- Job: collects filtrate under a centrifugal filter unit and carries that unit in the rotor. Datum: the tip, z = 0.
- Rotor: hole of 30.2 to 31 mm, with a conical seat 15 mm high.
- Filter unit: its flange, 28.75 mm across, rests on this part's rim at z = 67. Below the flange it reaches down to z = 48.3.
- Grip: the unit has four upright ribs, in pairs 6.5 mm either side of the centreline, front and back. Across the crests they measure 26.9 mm at the rim and 26.5 mm at z = 50.7. The parts must pull apart at 5 to 30 N.
- Capacity: at least 20 mL below the filter unit, for the filtrate of a 20 mL sample.
- Load: 1,550 N down on the rim at 4,000 g, plus the filtrate's own pressure.
- The level must be visible. Used at 4 to 30 °C with water and 70% ethanol.
- 1,000,000 a year.

The rim load sets the wall. At 1.1 mm, less a small lead-in, the flange bears on about 76 mm², so 1,550 N gives 20 MPa. Clear polycarbonate yields near 60 MPa. Polypropylene would be hazy and near its limit.

The barrel is 28.8 mm across at the rim, which leaves room in a 30.2 mm hole for the ribs to spring it oval. The bore is 26.6 mm at the mouth, 0.3 mm under the ribs. It narrows by 0.5° a side, so the interference at the ribs' foot is 0.2 mm. That draft also frees the moulding core.

The cone is 15 mm high to match the seat, with a 1.3 mm wall and a rounded tip whose flat is 4.2 mm across. Cone and barrel hold 3.0 + 17.3 = 20.3 mL below the filter unit.

Injection moulding suits a million a year. The shape is round and nearly even in wall, so it fills from a gate at the tip. The mouth has a 0.5 mm lead-in for the ribs.

The part in CadQuery (millimetres):

```python
"""Filtrate tube."""

from math import atan, cos, radians, tan
import cadquery as cq

BARREL_D = 28.8
LEAD_L, LEAD_W = 0.5, 0.2  # lead-in at the mouth
TUBE_L, TUBE_WALL, CONE_WALL, TUBE_DRAFT = 67, 1.1, 1.3, tan(radians(0.5))
CONE_H, TIP_D = 15, 6
KNEE_R, TIP_R = 2, 1.8


def tube_r(z):
    """Radius inside the tube; z = 0 is its tip."""
    return BARREL_D / 2 - TUBE_WALL + (z - TUBE_L) * TUBE_DRAFT


knee = tube_r(CONE_H) + TUBE_WALL
cone = atan((knee - TIP_D / 2) / CONE_H)
inner_knee = CONE_H + (CONE_WALL / cos(cone) - TUBE_WALL) / tan(cone)

tube = (
    cq.Workplane("XZ")
    .polyline([
        (0, 0),
        (TIP_D / 2, 0),
        (knee, CONE_H),
        (BARREL_D / 2, TUBE_L),
        (tube_r(TUBE_L) + LEAD_W, TUBE_L),
        (tube_r(TUBE_L - LEAD_L), TUBE_L - LEAD_L),
        (tube_r(inner_knee), inner_knee),
        (TIP_D / 2 + CONE_WALL * (tan(cone) - 1 / cos(cone)), CONE_WALL),
        (0, CONE_WALL),
    ])
    .close()
    .revolve(360, (0, 0, 0), (0, 1, 0))
)
for z, radius in (
    (0, TIP_R),
    (CONE_WALL, TIP_R - CONE_WALL),
    (CONE_H, KNEE_R),
    (inner_knee, KNEE_R - TUBE_WALL),
):
    tube = tube.edges(cq.selectors.NearestToPointSelector((0, 0, z))).fillet(radius)

result = tube
```
